- Upper bearing bracket of a swivelling screen on the side of a machine; the screen's four wires pass through it out of sight.
- Datum: the pivot axis at the lug's underside, z up along the axis.
- The machine's side is a flat face 20 mm from the axis. Its plate is 10 mm thick, with two countersunk 4.5 mm holes, 10 mm to each side of the axis at z = 15, and a 9 mm wire hole between them.
- A brass sleeve, 12 mm outside and 9 mm bore, is held in the lug and stands 11 mm out below as the pivot.
- The screen housing swings 90° each way; its inner side passes 19 mm from the axis.
- Side load under 20 N. Wiped with ethanol.
- Quantity: 200 a year.

The wires have to turn a corner inside a part that is also a bearing. I mill it from 6061-T6, as a 32 mm round, 30 mm high, that runs into a flat block against the machine's side. Round and flat sides both stay 16 mm from the axis, so the housing swings past with 3 mm to spare.

A 12 mm seat, 8 mm deep, takes the sleeve as a press fit. Above it a 9 mm bore goes up to z = 20 and meets a second 9 mm bore from the mounting face at z = 15. The top stays closed, so wiping cannot wet the wires.

Two M4 threads, 12 mm deep, take screws from inside the machine, and none show. They sit 10 mm from the axis, which leaves 3.5 mm of metal beside the wire bore. The lug is tumbled and powder coated, with the seat and threads masked.

The model, in build123d:

```python
"""Upper lug."""

from build123d import *

POD_OUT = 20
POD_T = 32
LUG_H = 30
SLEEVE_D = 12
SLEEVE_BORE = 9
SLEEVE_SEAT = 8
THREAD_PITCH = {3: 0.5, 4: 0.7, 5: 0.8}
X, Y, Z = Vector(1, 0, 0), Vector(0, 1, 0), Vector(0, 0, 1)
ON = (Align.CENTER, Align.CENTER, Align.MIN)
SIDES = (-1, 1)


def at(x, y, z, up=Z, along=None):
    """A place whose z points along up: for a screw, from the work toward its head."""
    return Plane((x, y, z), x_dir=along or (Y if abs(up.X) == 1 else X), z_dir=up).location


LUG_FIX = [at(-POD_OUT, s * 10, LUG_H / 2, -X) for s in SIDES]


def block(x0, x1, y0, y1, z0, z1, mode=Mode.ADD):
    with Locations((x0, y0, z0)):
        Box(x1 - x0, y1 - y0, z1 - z0, align=Align.MIN, mode=mode)


def drill(places, d, depth=4):
    with Locations(*places):
        Hole(d / 2, depth)


def tap(places, d, depth, run_out=3):
    """Blind threads, drilled run_out pitches deeper."""
    drill(places, d, depth)
    drill(places, d - THREAD_PITCH[d], depth + run_out * THREAD_PITCH[d])


def lug():
    with BuildPart() as p:
        Cylinder(POD_T / 2, LUG_H, align=ON)
        block(-POD_OUT, 0, -POD_T / 2, POD_T / 2, 0, LUG_H)
        tap(LUG_FIX, 4, 12)
    return p.part


with BuildPart() as p:
    add(lug())
    drill([Pos()], SLEEVE_D, SLEEVE_SEAT)
    drill([Pos(), at(-POD_OUT, 0, LUG_H / 2, -X)], SLEEVE_BORE, POD_OUT)  # way for the wires

result = p.part
```
